Between the barrel of a chromed wall tap and its handle, the valve's spanner hexagon and clip would be in plain view, and this part covers them while continuing the barrel's line. From the barrel's front face, 27 mm across, the valve has a 23.8 mm rim 2 mm thick, male M24 x 1 thread from 3.5 to 7 mm, a 17 mm hexagon to 12 mm and a 16 mm clip to 13.3 mm; the handle's turning neck, 15 mm across, starts at 21 mm, its 21.5 mm head starts at 30 mm, and a 3 mm set screw at 28 mm must stay reachable from below. It comes off whenever the valve is changed, gets splashed and wiped daily, and 50,000 are made a year.

Nothing loads it beyond a hand's grip, so looks and clearance set the shape. It is turned from brass bar, polished and chromed. The cone starts at the barrel's 27 mm and falls to 22.5 mm over 26 mm, close to the handle's width. That length leaves a 4 mm gap before the handle's head, enough for the 3 mm set screw.

The mouth is 24.4 mm wide for 2.5 mm, which clears the valve's rim and lets the cover seat on the barrel. Behind the thread the bore tapers from 23 to 20 mm, following the outside and passing the hexagon's 19.6 mm corners. A 15.5 mm hole leaves 0.25 mm all round the turning neck.

The weak place is the end of the thread, where only 0.85 mm of wall remains outside it. The cover should be tightened by hand.

The part in CadQuery (millimetres):

```python
"""Cover."""

import cadquery as cq

M24_D = 24
M24_CORE = 23
EDGE = 0.3
BARREL_FRONT_D = 27
COVER_L, COVER_END_D, COVER_EDGE_R = 26, 22.5, 1
COVER_MOUTH_D, COVER_MOUTH_L = 24.4, 2.5  # clears the cartridge's rim
COVER_THREAD, COVER_BORE_L, COVER_INSIDE_D, COVER_WALL, COVER_HOLE = 7.5, 9.5, 20, 1.5, 15.5


def radial(*points):
    """Corners of a half section, from (diameter, length) pairs."""
    return [(d / 2, z) for d, z in points]


cover = (
    cq.Workplane("XZ")
    .polyline(radial((COVER_MOUTH_D, 0), (BARREL_FRONT_D, 0), (COVER_END_D, COVER_L), (COVER_HOLE, COVER_L),
                     (COVER_HOLE, COVER_L - COVER_WALL), (COVER_INSIDE_D, COVER_L - COVER_WALL), (M24_CORE, COVER_BORE_L),
                     (M24_CORE, COVER_THREAD), (M24_D, COVER_THREAD), (M24_D, COVER_MOUTH_L + (COVER_MOUTH_D - M24_D) / 2),
                     (COVER_MOUTH_D, COVER_MOUTH_L)))
    .close()
    .revolve(360, (0, 0, 0), (0, 1, 0))
)
cover = cover.faces(">Z").edges(cq.selectors.RadiusNthSelector(-1)).fillet(COVER_EDGE_R)
cover = cover.faces("<Z").edges(cq.selectors.RadiusNthSelector(-1)).chamfer(EDGE)

result = cover
```
